- Carries the laser scanner of a reception robot level above its chassis.
- Scanner: 190 g, body 60 x 60, four M3 threads 7 deep in its underside on a 44 square. Its axis is the datum.
- Three M4 standoffs, all the same height, at 42 to each side and 8 behind the axis, and on the centre line 75 behind it.
- The scanner is joined to the part on the bench. Both then go in from above.
- Room: a cover wall about 43 ahead of the axis; two sonars in it, 18 to each side, that reach back to about 32 ahead of the axis at the part's height; and a pillar whose near side is 92 behind the axis.
- Knocks from door sills; dry indoor air.
- 200 a year.

Three supports always share one plane, so a flat plate on them holds the scan level without being twisted. I cut it from 3 mm 5052 aluminium on the laser, with no bends.

The outline follows the load. It is as wide as the scanner in front, spreads to the two side standoffs and narrows to a 20 mm tongue at the rear one. It ends 30 ahead of the axis and 85 behind it, inside the room given. The corners are rounded to 5.

Four 3.4 holes take M3 screws from below. An 8 mm screw leaves 5 in the scanner's 7 mm threads. The three 4.5 holes lie outside the scanner's body, with 8.5 mm between it and the side screws' heads, so a key reaches them from above with the scanner in place.

The model, in CadQuery:

```python
"""Scanner plate."""

import cadquery as cq

LIDAR_Y = -258

CLEAR = {3: 3.4, 4: 4.5, 5: 5.5, 6: 6.6}  # clearance holes
LIDAR_POSTS = [(42, -250), (-42, -250), (0, -183)]
LIDAR_PLATE_T = 3
LIDAR_BODY, LIDAR_PITCH = (60, 52), 44

posts = [(x, y - LIDAR_Y) for x, y in LIDAR_POSTS]
half = LIDAR_BODY[0] / 2
plan = [
    (-half, -half),
    (half, -half),
    (posts[0][0] + 10, posts[0][1] + 2),
    (10, posts[2][1] + 10),
    (-10, posts[2][1] + 10),
    (posts[1][0] - 10, posts[1][1] + 2),
]

plate = (
    cq.Workplane("XY")
    .polyline(plan)
    .close()
    .extrude(LIDAR_PLATE_T)
    .edges("|Z")
    .fillet(5)
    .faces(">Z")
    .workplane(origin=(0, 0, 0))
    .pushPoints(posts)
    .hole(CLEAR[4])
    .faces(">Z")
    .workplane(origin=(0, 0, 0))
    .rarray(LIDAR_PITCH, LIDAR_PITCH, 2, 2)
    .hole(CLEAR[3])
)

result = plate
```
